When a tracked robot perches on a stone, the lower run of its toothed belt must not be pushed up between the wheels. Design the skid that holds it down. Datum: midway between the wheel axles, at their height, x along the track, y up.

- Two side plates stand 45 mm apart; the belt runs midway between them.
- Tooth tips of the lower run lie at y -28.3. A V-shaped rib on the belt's middle rises to y -25.8 and is 6.1 mm wide at y -28; the skid should also keep the belt from wandering.
- Outer plate: four 3.4 mm holes at x -12.5 ±4.5, y ±7.
- Inner plate: one 10.3 mm hole at (-12.5, -12), 3 mm deep.
- Spacers of 8 mm diameter cross at x ±55, y ±16.
- Load: 120 N upward anywhere along the skid.
- The belt is polyurethane and slides at 0.12 m/s, with grit and water.

18 pieces a year.

Belt teeth slide on this part, so I make it of acetal, which runs on polyurethane without grease. It is milled from solid.

The sole is 98 mm long and 26 mm wide, and lies 0.3 mm above the tooth tips, so it touches only when the belt is pushed up. Its ends slope up 1.5 mm to lead teeth in. A groove of 7.2 x 3 mm takes the rib with 0.55 mm each side. Thickness is 5.5 mm, which leaves 2.5 mm under the rear spacer.

A 16 x 15 mm post crosses between the plates. A taller pad at its outer end takes four M3 threads; a 10 mm peg at the other end drops into the inner plate. So all screws are turned from outside.

The worst load is at the sole's end: 120 N x 34 mm to the end of the 7 mm fillet. With the groove cut, the section modulus is about 102 mm³, so the stress is 40 MPa, below acetal's yield of about 65 MPa.

The model, in build123d:

```python
"""Track guide."""

import math
from functools import cache
from build123d import *

BELT_PITCH = 10
PULLEY_TEETH = 20
PITCH_R = PULLEY_TEETH * BELT_PITCH / (2 * math.pi)
LAND_R = PITCH_R - 1
TOOTH_H = 2.5
SPACER_L = 45
GUIDE_L = 98
GUIDE_W = SPACER_L - 0.3
GUIDE_PEG = (0, -12)
GUIDE_PEG_L = 2.2
GUIDE_THREAD = 9
GUIDE_POST, GUIDE_PAD, SOLE_W, SOLE_T, SOLE_GROOVE = (8, -18, -3), (11, 13), 26, 5.5, (7.2, 3)
GUIDE_BOLTS = [(s * 4.5, t * 7) for s in (-1, 1) for t in (-1, 1)]
THREAD = {3: 0.5, 4: 0.7, 5: 0.8}
CUT = Mode.SUBTRACT
UP = (Align.CENTER, Align.CENTER, Align.MIN)


def rod(d, z0, z1, at=((0, 0),), mode=Mode.ADD):
    with Locations(*[(x, y, min(z0, z1)) for x, y in at]):
        Cylinder(d / 2, abs(z1 - z0), align=UP, mode=mode)


def hole(d, z0, z1, at=((0, 0),)):
    rod(d, z0, z1, at, CUT)


def slab(x0, x1, y0, y1, z0, z1, mode=Mode.ADD):
    with Locations(((x0 + x1) / 2, (y0 + y1) / 2, (z0 + z1) / 2)):
        Box(abs(x1 - x0), abs(y1 - y0), abs(z1 - z0), mode=mode)


def tapped(d, top, depth, at, way=-1):
    """Blind threads from the face at top, drilled two pitches deeper."""
    hole(d, top, top + way * depth, at)
    hole(d - THREAD[d], top, top + way * (depth + 2 * THREAD[d]), at)


def outline(points):
    with BuildLine() as line:
        Polyline(*points, close=True)
    make_face(line.edges())


def both_sides(half):
    return half + [(-x, y) for x, y in reversed(half)]


def corners_at(sketch, test):
    return [v for v in sketch.vertices() if test(v.X, v.Y)]


SOLE_Y, SOLE_Z = TOOTH_H - LAND_R + 0.3, GUIDE_W - SPACER_L / 2


@cache
def make_track_guide():
    """A grooved skid over the belt's lower run, on a post between the plates.
    x = 0 is the post's middle, at x -12.5 from the brief's datum; y is the brief's; z runs from the post's inner end to the outer plate."""
    (half, low, high), back = GUIDE_POST, SOLE_Y + SOLE_T
    with BuildPart() as part:
        with BuildSketch(Plane.XY.offset(SOLE_Z)) as sketch:
            outline(both_sides([(GUIDE_L / 2 - 8, SOLE_Y), (GUIDE_L / 2, SOLE_Y + 1.5), (GUIDE_L / 2, back), (half, back), (half, high - 4)]))
            fillet(corners_at(sketch, lambda x, y: abs(abs(x) - half) < 0.1 and y < low), 7)
        extrude(amount=SOLE_W / 2, both=True)
        for top, length in ((high, GUIDE_W), GUIDE_PAD):  # the post, and its pad against the outer plate
            with BuildSketch(Plane.XY.offset(GUIDE_W)):
                with Locations((0, (low + top) / 2)):
                    RectangleRounded(2 * half, top - low, 3)
            extrude(amount=-length)
        slab(-GUIDE_L, GUIDE_L, SOLE_Y, SOLE_Y + SOLE_GROOVE[1], SOLE_Z - SOLE_GROOVE[0] / 2, SOLE_Z + SOLE_GROOVE[0] / 2, CUT)
        rod(10, -GUIDE_PEG_L, 0, [GUIDE_PEG])
        tapped(3, GUIDE_W, GUIDE_THREAD, GUIDE_BOLTS)
    return part.part


result = make_track_guide()
```
